A folding drone arm is locked by hand with a sleeve that slides along it and pulls two hinge faces together against 78 N m of bending. Taking the plane where the faces meet as zero and outward as positive, the fixed half has an external M52 x 2 thread from -12 to 0, cut 0.1 mm under size and hard anodised, and behind it a 49 mm neck from -16 to -12, which ends at a 55 mm collar; the arm half has a 49.5 mm flange from 0 to 21, then a 44 mm barrel on which rivet heads begin at 102.8. An O-ring of 2 mm section in a 41 mm groove from 29.5 to 32.2 must be squeezed by a fifth when locked, and the first 45 mm must be bare for folding. Wet, gloved hands turn the sleeve in dust and spray, and 4,000 are made a year.

The sleeve is a nut with a shoulder, so it is turned, and its grip flutes are milled. 7075 keeps it light. Bare aluminium threads would gall, so it is hard anodised 30 µm all over, with the thread cut 0.1 mm over size for the coat.

It runs from -14 to 34, 48 mm long, and stops 2 mm short of the collar. Drawn back to the rivets it leaves almost 55 mm bare. The thread covers all six turns of its mate. Behind it a 52.6 mm relief clears the flange, and a shoulder at 21 bears on the flange's back. The tail is bored 44.2 mm, which slides on the barrel and leaves the O-ring 1.6 mm.

Outside it is 58 mm, with twelve flutes 1.3 mm deep. Counting only the 1.4 mm wall under them, the section modulus is 3,130 mm³, and 78 N m gives 25 MPa.

CAD program (CadQuery, mm):

```python
"""Lock sleeve."""

import cadquery as cq

FACE_X = -14  # where the halves meet
LOCK_D = 52
BARREL_D = 44
FLANGE_X = 7
LOCK_OUTER = 58
LOCK_FRONT = -28
LOCK_BACK = 20
LOCK_FLUTES = 12


def lathe(profile):
    """The half section of a round piece, from (radius, place along the axis)."""
    return cq.Workplane("XY").polyline([(along, r) for r, along in profile]).close()


LOCK_RELIEF = (LOCK_D + 0.6, FACE_X + 2, FLANGE_X)
LOCK_OUTSIDE = [(LOCK_OUTER / 2 - 0.6, LOCK_FRONT), (LOCK_OUTER / 2, LOCK_FRONT + 0.6), (LOCK_OUTER / 2, LOCK_BACK - 11), (24.5, LOCK_BACK)]
LOCK_INSIDE = [(LOCK_D / 2, LOCK_FRONT), (LOCK_D / 2, LOCK_RELIEF[1]), (LOCK_RELIEF[0] / 2, LOCK_RELIEF[1]), (LOCK_RELIEF[0] / 2, FLANGE_X), (BARREL_D / 2 + 0.7, FLANGE_X), (BARREL_D / 2 + 0.1, FLANGE_X + 1.5),
               (BARREL_D / 2 + 0.1, LOCK_BACK)]
FLUTE_R, FLUTE_DEPTH, FLUTE_END = 9, 1.3, LOCK_FRONT + 8

sleeve = lathe([*LOCK_OUTSIDE, *reversed(LOCK_INSIDE)]).revolve(360, (0, 0, 0), (1, 0, 0))
flutes = (
    cq.Workplane("YZ")
    .workplane(offset=FLUTE_END)
    .polarArray(LOCK_OUTER / 2 + FLUTE_R - FLUTE_DEPTH, 0, 360, LOCK_FLUTES)
    .circle(FLUTE_R)
    .extrude(LOCK_BACK - FLUTE_END)
)

result = sleeve.cut(flutes)
```
